- Moves the air in a small robot vacuum: about 3 litres a second at 700 Pa.
- Motor: 14,700 rpm, anticlockwise seen from the inlet; 4 mN m running, 25 at worst.
- Datum: the motor's mounting face, distances toward the inlet.
- Shaft: 2.3 mm, ending at 9.5, knurled from 5 to 9.
- Motor boss: 10 diameter, up to 2.5. Two screw heads of 5 diameter, 8 from the axis, up to 3.7.
- Casing: front wall at 13.5 with a central inlet of 23 diameter. Round wall of radius 29.75, its centre 3.6 off the shaft.
- Filtered air with some fine dust, indoors.
- One per robot, 100,000 a year.

Pressure comes from tip speed. A wheel of 48 diameter reaches 37 m/s at 14,700 rpm, and 1.2 x 37² is about 1,640 Pa. The 700 Pa wanted is 0.43 of that, plausible for a small open wheel but still to be tested. At this size the gap to the casing grows from 2 to 9 mm round the wheel, which gives the air a way out.

ABS is light and moulds in one piece. The spin stresses the rim by only about 1.4 MPa. Nine blades, 1.2 thick, start at the edge of the inlet and lean back against the rotation, which limits the motor's load.

The back disc lies at 4.3, 0.6 clear of the screw heads. The blades end at 12.9, 0.6 from the front wall; less would risk rubbing, more would leak.

The hub grips the shaft over 2.8 mm with a 2.28 bore, and its cone turns the air outward.

The part in CadQuery (millimetres):

```python
"""Impeller."""

import math
import cadquery as cq


def step(start, length, angle):
    return start[0] + length * math.cos(math.radians(angle)), start[1] + length * math.sin(math.radians(angle))


DRAFT, RIB_DRAFT, LAND = 1, 0.6, 2.8
IMPELLER_D = 48
BLADES = 9
SCROLL_H = 13.5
FAN_SHAFT_D = 2.3


def turned(points):
    """A half section in (r, z), revolved about z."""
    return cq.Workplane("XZ").polyline(points).close().revolve(360, (0, 0), (0, 1))


def bore(d, mouth, end, length=LAND):
    """A bore that fits on a land at its far end, and is drafted from there to its mouth."""
    land = end + (length if mouth > end else -length)
    mouth_r = d / 2 + abs(land - mouth) * math.tan(math.radians(RIB_DRAFT))
    return turned([(0, mouth), (mouth_r, mouth), (d / 2, land), (d / 2, end), (0, end)])


r, back = IMPELLER_D / 2, 4.3
half = 1.2 / 2

# leans back against the turning
spine = cq.Edge.makeThreePointArc(
    cq.Vector(*step((0, 0), 11.5, 0)),
    cq.Vector(*step((0, 0), 17.5, -25)),
    cq.Vector(*step((0, 0), r - 0.7, -45)),
)


def beside(t, along, across):
    """The point at t on the spine, moved along it and across it."""
    p, way = spine.positionAt(t), spine.tangentAt(t)
    return p.x + along * way.x - across * way.y, p.y + along * way.y + across * way.x


blade = (
    cq.Workplane("XY", origin=(0, 0, back + 1.4))
    .moveTo(*beside(0, 0, half))
    .threePointArc(beside(0.5, 0, half), beside(1, 0, half))
    .threePointArc(beside(1, half, 0), beside(1, 0, -half))
    .threePointArc(beside(0.5, 0, -half), beside(0, 0, -half))
    .threePointArc(beside(0, -half, 0), beside(0, 0, half))
    .close()
    .extrude(SCROLL_H - 0.6 - (back + 1.4), taper=DRAFT)
)

impeller = cq.Workplane("XY", origin=(0, 0, back)).circle(r).extrude(1.4)
for k in range(BLADES):
    impeller = impeller.union(blade.rotate((0, 0, 0), (0, 0, 1), 360 * k / BLADES))
impeller = impeller.union(
    turned([(0, 3), (3, 3), (3, back + 1), (4.5, back + 1), (2.6, 8), (2.4, 9.5), (0, 9.5)])
)
impeller = impeller.cut(bore(FAN_SHAFT_D - 0.02, 3, 9.5))

result = impeller
```
